Behind each flat arm of a very fast quadcopter the air breaks away and drags. A tail piece on the arm's rear face should close the flow. Distances run outward from the body axis, in mm.

- Arm: rear face flat, 10 wide, widening from radius 42.5 inward to 15.4 at radius 36.5. Nothing may pierce it.
- Body: a round shell of radius 37.5, which turns by 16 degrees and slides off rearward past this piece.
- Motor: a turning bell whose near side is at radius 100.
- Propeller blades sweep 21 behind the arm.
- Air at 300 km/h can pull on the piece with about 3 N.
- Every gram counts. The aircraft is already heavy.
- Sun and dry weather, 0 to 40 °C.
- Four to an aircraft, 800 a year.

To close the flow behind a 10 mm bar, the section narrows along two arcs to an edge 0.9 mm wide. It is 14.3 mm deep, which leaves more than 6 mm to the propeller blades.

The piece carries almost nothing, so it is hollow from end to end with a wall of about 0.9 mm. The hollow is pointed like the outside. Printed on its flat face in ASA, it closes over itself without supports.

That flat face is also the bonding face. It has room for about 500 mm² of tape, on which a 3 N pull is only 6 kPa, and the arm needs no holes.

The inner end is cut to a radius of 37.8 mm, which lets the body shell turn and slide past with 0.3 mm to spare. The outer end stops at 98.3 mm, nearly 2 mm from the bell. Toward the body the section widens with the arm.

The model, in FreeCAD:

```python
"""Rear fairing. Its origin lies on the body's axis, in the bonding face."""

import math
import FreeCAD as App
import Part
from FreeCAD import Vector

BODY_R = 37.5
GAP = 0.3  # play between a print and its neighbour
ARM_W = 10
FLARE_FROM, FLARE_TO, FLARE_R = 42.5, 36.5, 8
REAR_H, REAR_END, REAR_WALL, REAR_EDGE, REAR_RISE = 14.3, 98.3, 0.9, 0.9, 0.3


def flare_stations():
    """Places along the arm's root, each with how far the arm has widened there."""
    places = [FLARE_FROM + (FLARE_TO - FLARE_FROM) * k / 4 for k in range(5)]
    return [(x, FLARE_R - math.sqrt(FLARE_R**2 - (FLARE_FROM - x) ** 2)) for x in places]


def ogive(x, half, depth, edge, top=0.0, over=0.0):
    """A rear fairing's section at x: two arcs from the flat base to a narrow trailing edge.

    The arcs run on above the base by the share "over" of their length.
    """
    inset, drop = half - edge / 2, depth - top
    radius = (inset**2 + drop**2) / (2 * inset)  # upright at the base
    turn = math.atan2(drop, radius - inset)

    def point(side, share):
        angle = share * turn
        return Vector(x, side * (half - radius + radius * math.cos(angle)), -top - radius * math.sin(angle))

    middle = (1 - over) / 2
    return Part.Wire([
        Part.LineSegment(point(-1, -over), point(1, -over)).toShape(),
        Part.Arc(point(1, -over), point(1, middle), point(1, 1)).toShape(),
        Part.LineSegment(point(1, 1), point(-1, 1)).toShape(),
        Part.Arc(point(-1, 1), point(-1, middle), point(-1, -over)).toShape(),
    ])


half = ARM_W / 2
sections = [
    ogive(x, half + grown, REAR_H + grown * REAR_RISE, REAR_EDGE + grown, over=0.1)
    for x, grown in flare_stations()
]
flare = Part.makeLoft(sections, True, False, False, 8)
tail = Part.Face(sections[0]).extrude(Vector(REAR_END - FLARE_FROM, 0, 0))
fairing = flare.fuse(tail)

# One flat bonding face over flare and tail
fairing = fairing.cut(Part.makeBox(2 * REAR_END, 2 * ARM_W, REAR_H, Vector(0, -ARM_W, 0)))

body = Part.makeCylinder(BODY_R + GAP, 3 * REAR_H, Vector(0, 0, -1.5 * REAR_H))
body.rotate(Vector(0, 0, 0), Vector(0, 0, 1), 180)  # keeps the seam off the fairing
fairing = fairing.cut(body)

hollow = ogive(0, half - REAR_WALL - 0.05, REAR_H - 2, 0.5, REAR_WALL)
fairing = fairing.cut(Part.Face(hollow).extrude(Vector(REAR_END, 0, 0)))

result = fairing
Part.show(result)
```
